We need the front for the deepest drawer of a crash cart. Datum: middle of the front's top edge, on its back plane.

It sits in an opening 514 mm wide between columns, on a drawer pitch of 234 mm, with the next front directly above. Behind it is the drawer box, whose front wall starts 9.5 mm below the datum and leans back by 1 degree. Four 3.5 x 16 mm screws come through that 3 mm wall from inside, at x ±200, 33 and 215 mm down.

A separate pull, 33 mm tall, will fill the top of the finger recess that you draw. Its four screws pass through your part from the box at x ±68 and ±175, 18 mm down, and take the pulling force. Fingers reach up behind the pull from below. The face may stand out 35 mm at most. Expect knocks of 150 N and daily disinfectant. 3,000 a year.

A curved face with a recess and bosses calls for a moulding; I use ABS, with a 2.5 mm wall and an open back. At 508 x 231 mm it leaves 3 mm to each column and 3 mm to the next front.

The face is bowed, standing out 31 mm in the middle and about 19.5 mm at the ends. A flat panel of this size would show sink and warp more.

The recess runs down in a wide curve to 60 mm below the top edge. With the pull 33 mm tall, that leaves at least 27 mm in the middle for fingers to enter under it. The recess floor lies 2.5 mm in front of the back plane, and four 4 mm holes let the pull's screws through to the box.

Four bosses take the front's own screws. Because the box wall leans away, they stand out behind the back plane, 0.3 mm at the upper pair and 3.5 mm at the lower, so that the screws don't bend the front.

CAD program (FreeCAD, mm):

```python
"""Large front."""

import FreeCAD as App
import Part
from FreeCAD import Vector
from math import radians, tan

LEAN = tan(radians(1))  # draft of boxes and ribs
SIDES = (-1, 1)
PITCHES = (78, 78, 117, 117, 234)
FRONT_W, FRONT_T, FRONT_WALL, GAP, BOW = 508, 31, 2.5, 3, 16
SMILE = ((0, -60), (50, -57), (95, -46), (135, -31), (165, -25), (200, -21), (230, -14), (252, 3))
PULL_FIX_X = (-175, -68, 68, 175)
PULL_FIX_DOWN = 18
FRONT_FIX_X, FRONT_FIX_DOWN, FRONT_FIX_UP = 200, 33, 16  # the front's screws, from its top and bottom edges
BOX_RIM = 11  # drawer boxes


def outline(x, y, r, at=(0, 0), z=0):
    """A rounded rectangle of half sizes x and y."""
    corners = [
        Part.makeCircle(
            r,
            Vector(at[0] + sx * (x - r), at[1] + sy * (y - r), z),
            Vector(0, 0, 1),
            start,
            start + 90,
        )
        for start, sx, sy in ((0, 1, 1), (90, -1, 1), (180, -1, -1), (270, 1, -1))
    ]
    edges = []
    for corner, following in zip(corners, corners[1:] + corners[:1]):
        side = Part.makeLine(corner.Vertexes[-1].Point, following.Vertexes[0].Point)
        edges += [corner, side]
    return Part.Wire(edges)


def pad(x, y, r, at, height):
    """A drafted block on a rounded rectangle of half sizes x and y."""
    inset = height * LEAN
    foot = outline(x, y, r, at)
    top = outline(x - inset, y - inset, r - inset, at, height)
    return Part.makeLoft([foot, top], True, True)


def bow(depth):
    """All that lies behind the bowed face."""
    start = Vector(-300, -300, depth - BOW)
    end = Vector(300, -300, depth - BOW)
    arc = Part.Arc(start, Vector(0, -300, depth), end).toShape()
    rest = Part.makePolygon([end, Vector(300, -300, -60), Vector(-300, -300, -60), start])
    return Part.Face(Part.Wire([arc] + rest.Edges)).extrude(Vector(0, 600, 0))


def recess(up, z=FRONT_WALL):
    """The sweep of the finger recess and the pull's seat."""
    curve = [Vector(x, y + up, z) for x, y in [(-x, y) for x, y in SMILE[:0:-1]] + list(SMILE)]
    spline = Part.BSplineCurve()
    spline.interpolate(curve)
    rest = Part.makePolygon([curve[-1], Vector(262, 20, z), Vector(-262, 20, z), curve[0]])
    face = Part.Face(Part.Wire([spline.toShape()] + rest.Edges))
    return face.extrude(Vector(0, -3.5, 35))


def box_gap(down):
    """How far the box's drafted front wall stands back, so far below the drawer front's top edge."""
    return (down + GAP / 2 - BOX_RIM) * LEAN


def front_screws(pitch):
    """Places (x, down from the top edge) of the screws into a drawer front."""
    return [(s * FRONT_FIX_X, down) for down in (FRONT_FIX_DOWN, pitch - GAP - FRONT_FIX_UP) for s in SIDES]


def make_front(pitch):
    h = pitch - GAP
    room = (
        pad(FRONT_W / 2 - FRONT_WALL, h / 2 - FRONT_WALL - 0.5, 1, (0, -h / 2 - 0.5), FRONT_T)
        .common(bow(FRONT_T - FRONT_WALL))
        .cut(recess(-2.6, 0))
    )
    front = pad(FRONT_W / 2, h / 2, 3, (0, -h / 2), FRONT_T + 1).common(bow(FRONT_T))
    bowed = max(front.Faces, key=lambda face: face.CenterOfMass.z)
    front = front.makeFillet(2, bowed.Edges).cut(recess(0)).cut(room)
    for x, down in front_screws(pitch):  # screw bosses
        back = box_gap(down - 4)
        foot = Vector(x, -down, -back)
        front = front.fuse(Part.makeCone(3.7, 4, 22 + back, foot))
        front = front.cut(Part.makeCone(1.5, 1.25, 21 + back, foot))
    for x in PULL_FIX_X:
        front = front.cut(Part.makeCylinder(2, FRONT_T, Vector(x, -PULL_FIX_DOWN, 0)))
    return front


result = make_front(PITCHES[4])
Part.show(result)
```
